A vacuum gauge needs a housing that also screens its electronics, within 35 x 25 mm. Measured from its front edge and the axis, a moulded base presses 10 mm in, held by an M1.6 screw 11.5 mm left and 1 mm up that reaches 3.5 mm further. A 15 mm ring nut turns on the axis behind it. The circuit board, 24.5 x 1.6 mm, slides in from the rear with its underside 2.9 mm below the axis. Its plug, 15.6 mm wide, stands up through the top from 36.7 mm to the rear; its shoulders reach 10.2 mm out and bear upward. A 1.1 mm pin enters from above at 33.3 mm. A cap closes the rear at 52 mm with 15 mm long hooks, two above, 10.6 to 14.2 mm out at either side, and one below, 6 mm wide on the middle; their 0.5 mm barbs catch 13 mm ahead of that edge. An earth spring needs bare metal at 28 mm. Loads: 100 N upward on the underside at 45 mm, 50 N on the cable. Yearly: 20,000.

Nearly everything inside slides in lengthwise, so one constant section can do most of the work. Extruded 6063-T6 gives guides without draft, is light and conducts.

- **Section:** 31.5 x 20.5 mm with a 1.3 mm wall. Four guides leave a 1.95 mm slot for the 1.6 mm board, and a solid 3.5 mm bead takes the tapped hole.
- **Front:** an extruded bore is too rough a fit for a press, so the seat is milled in two steps, to walls of 1 and 1.1 mm, with a chamfer for entry.
- **Top:** a notch 16 mm wide lets the plug slide in from the rear and leaves crown over its shoulders. A 5 x 3 mm slot passes the pin.
- **Rear:** catch grooves 0.6 mm deep leave 0.7 mm of skin, so the hooks don't show. The bead is cut back 16 mm to clear hook and shoulders.
- **Finish:** none. An anodising bath would also coat the inside, through the open ends and the notch, and the spring needs bare metal there.

CAD program (FreeCAD, mm):

```python
"""Sleeve. Y runs rearward from its front edge; only NOTCH_Y, PINHOLE_Y and CAP_Y count from a point SLEEVE_Y ahead of it."""

import FreeCAD as App
import Part
from FreeCAD import Vector

PLAY = 0.1  # a side, round moulded pieces
EDGE = 0.3
WIDTH, CROWN, BELLY = 31.5, 9.3, -11.2
LOBE_R, LOBE_Z = 4, 2.5
LOBE = Vector(WIDTH / 2 - LOBE_R, 0, LOBE_Z)
SLEEVE_Y, SLEEVE_L, WALL = 15, 52, 1.3
CAP_Y = SLEEVE_Y + SLEEVE_L
SEAT_WALL, SEAT_LEAD = 1, 0.2  # the base's seat is milled all round, and chamfered
STEP_WALL, STEP_Y = 1.1, 6.5  # its narrower inner step
RAIL_X, RAIL_T, RAIL_PLAY = 11.3, 1, 0.35  # guides; the board lies on the lower pair
SCREW_AT = (-11.5, 1)
SCREW_D, PORT_D, PORT_CORE, TAP_DEPTH, CORE_DEPTH = 1.6, 3.5, 1.25, 4.2, 5  # M1.6, drilled and tapped in a solid bead
PORT_WEB = (3, 1.5)  # from the bead to the wall
NOTCH_W, NOTCH_Y, NOTCH_R, PIN_SLOT = 16, 51.4, 1.5, (5, 3)  # openings for the plug and the pin
GROOVE_DEPTH, GROOVE_W, GROOVE_R, GROOVE_X = 0.6, 2, 3, (11.9, 3)  # catch grooves in crown and belly
RELIEF_D, RELIEF_X, RELIEF_DEPTH = 5, -9, 16  # the bead ends short of the cap's hook and the plug's shoulders
BASE_L = 10
PINHOLE_Y = 48.3
CATCH = 13
BOARD_T = 1.6
BOARD_Z = -1.3  # its upper face


def arc_of(z):
    """Centre and radius of the arc through the crown or the belly that touches both lobes."""
    rise = abs(z - LOBE_Z)
    radius = (LOBE.x**2 + rise**2 - LOBE_R**2) / (2 * (rise - LOBE_R))
    return Vector(0, 0, z - radius if z > 0 else z + radius), radius


def on_arc(z, inset, x=None):
    """A point of that arc, set in from the skin: at x, or where it meets the right lobe."""
    centre, radius = arc_of(z)
    if x is None:
        return centre + (LOBE - centre).normalize() * (radius - inset)
    return centre + Vector(x, 0, ((radius - inset) ** 2 - x**2) ** 0.5 * z / abs(z))


def arc_face(*points):
    """A face bounded by arcs; every other point is a corner, the rest lie on the arcs."""
    count = len(points)
    arcs = [Part.Arc(points[i], points[i + 1], points[(i + 2) % count]) for i in range(0, count, 2)]
    return Part.Face(Part.Wire([arc.toShape() for arc in arcs]))


def oval(inset=0):
    """The housing's section, set in from its skin."""
    a, b = on_arc(CROWN, inset), on_arc(BELLY, inset)
    return arc_face(
        a, Vector(0, 0, CROWN - inset),
        Vector(-a.x, 0, a.z), Vector(inset - WIDTH / 2, 0, LOBE_Z),
        Vector(-b.x, 0, b.z), Vector(0, 0, BELLY + inset),
        b, Vector(WIDTH / 2 - inset, 0, LOBE_Z),
    )


def rounded(box, length, radius):
    """The box with its edges of the given length rounded."""
    return box.makeFillet(radius, [e for e in box.Edges if abs(e.Length - length) < 1e-6])


def slot(a, b, width, depth):
    """A slot with round ends about a and b, extruded along the vector depth."""
    along = (b - a).normalize() * (width / 2)
    side = along.cross(depth).normalize() * (width / 2)
    outline = [
        Part.LineSegment(a + side, b + side),
        Part.Arc(b + side, b + along, b - side),
        Part.LineSegment(b - side, a - side),
        Part.Arc(a - side, a - along, a + side),
    ]
    return Part.Face(Part.Wire([c.toShape() for c in outline])).extrude(depth)


def sleeve_room():
    """The room in the extrusion, less four board guides and a bead for the screw."""
    gap = BOARD_T + RAIL_PLAY
    rail_w = WIDTH - 2 * RAIL_X
    solids = []
    for x in (-RAIL_X - rail_w, RAIL_X):
        for z in (BOARD_Z - BOARD_T - RAIL_T, BOARD_Z - BOARD_T + gap):
            rail = Part.makeBox(rail_w, SLEEVE_L, RAIL_T, Vector(x, 0, z))
            solids.append(rounded(rail, SLEEVE_L, EDGE))
    x, z = SCREW_AT
    solids.append(Part.makeCylinder(PORT_D / 2, SLEEVE_L, Vector(x, 0, z), Vector(0, 1, 0)))
    web_w, web_h = PORT_WEB
    solids.append(Part.makeBox(web_w, SLEEVE_L, web_h, Vector(x - web_w, 0, z - web_h)))
    room = oval(WALL).extrude(Vector(0, SLEEVE_L, 0))
    for solid in solids:
        room = room.cut(solid)
    return room


def groove_section(z, x):
    """A catch groove: a slot along an arc, with round ends."""
    centre, _ = arc_of(z)
    # three points on the middle line
    left, middle, right = [on_arc(z, WALL - GROOVE_DEPTH + GROOVE_R, at) for at in (-x, 0, x)]
    l_out, m_out, r_out = [(p - centre).normalize() * GROOVE_R for p in (left, middle, right)]
    tip = Vector(GROOVE_R, 0, 0)
    return arc_face(
        left + l_out, middle + m_out,
        right + r_out, right + tip,
        right - r_out, middle - m_out,
        left - l_out, left - tip,
    )


sleeve = oval().extrude(Vector(0, SLEEVE_L, 0))
sleeve = sleeve.makeChamfer(EDGE, [e for e in sleeve.Edges if isinstance(e.Curve, Part.Circle)])
sleeve = sleeve.cut(sleeve_room())

for wall, depth in ((SEAT_WALL, STEP_Y), (STEP_WALL, BASE_L)):  # seat of the base
    sleeve = sleeve.cut(oval(wall).extrude(Vector(0, depth, 0)))
rim = min(sleeve.Faces, key=lambda f: f.CenterOfMass.y)
mouth = min(rim.Wires, key=lambda w: w.Length)
sleeve = sleeve.makeChamfer(SEAT_LEAD, mouth.Edges)

screw = Vector(SCREW_AT[0], BASE_L, SCREW_AT[1])
sleeve = sleeve.cut(Part.makeCylinder(SCREW_D / 2, TAP_DEPTH, screw, Vector(0, 1, 0)))
sleeve = sleeve.cut(Part.makeCylinder(PORT_CORE / 2, CORE_DEPTH, screw, Vector(0, 1, 0)))

# the bead is cut back from its side and from above
corner = Vector(RELIEF_X, SLEEVE_L, LOBE_Z)
for start in (Vector(RELIEF_X, SLEEVE_L, BOARD_Z), Vector(-LOBE.x, SLEEVE_L, LOBE_Z)):
    sleeve = sleeve.cut(slot(start, corner, RELIEF_D, Vector(0, -RELIEF_DEPTH, 0)))

for z, x in zip((CROWN, BELLY), GROOVE_X):
    groove = groove_section(z, x).extrude(Vector(0, -GROOVE_W, 0))
    sleeve = sleeve.cut(groove.translated(Vector(0, SLEEVE_L - CATCH + 2 * PLAY, 0)))

# notch for the plug, slot for the adjusting pin
notch_l = CAP_Y - NOTCH_Y
notch = Part.makeBox(NOTCH_W, 2 * notch_l, CROWN, Vector(-NOTCH_W / 2, SLEEVE_L - notch_l, LOBE_Z))
sleeve = sleeve.cut(rounded(notch, CROWN, NOTCH_R))
pin_l, pin_w = PIN_SLOT
pin_x, pin_y = (pin_l - pin_w) / 2, PINHOLE_Y - SLEEVE_Y
sleeve = sleeve.cut(
    slot(Vector(-pin_x, pin_y, LOBE_Z), Vector(pin_x, pin_y, LOBE_Z), pin_w, Vector(0, 0, CROWN))
)

result = sleeve.removeSplitter()
Part.show(result)
```
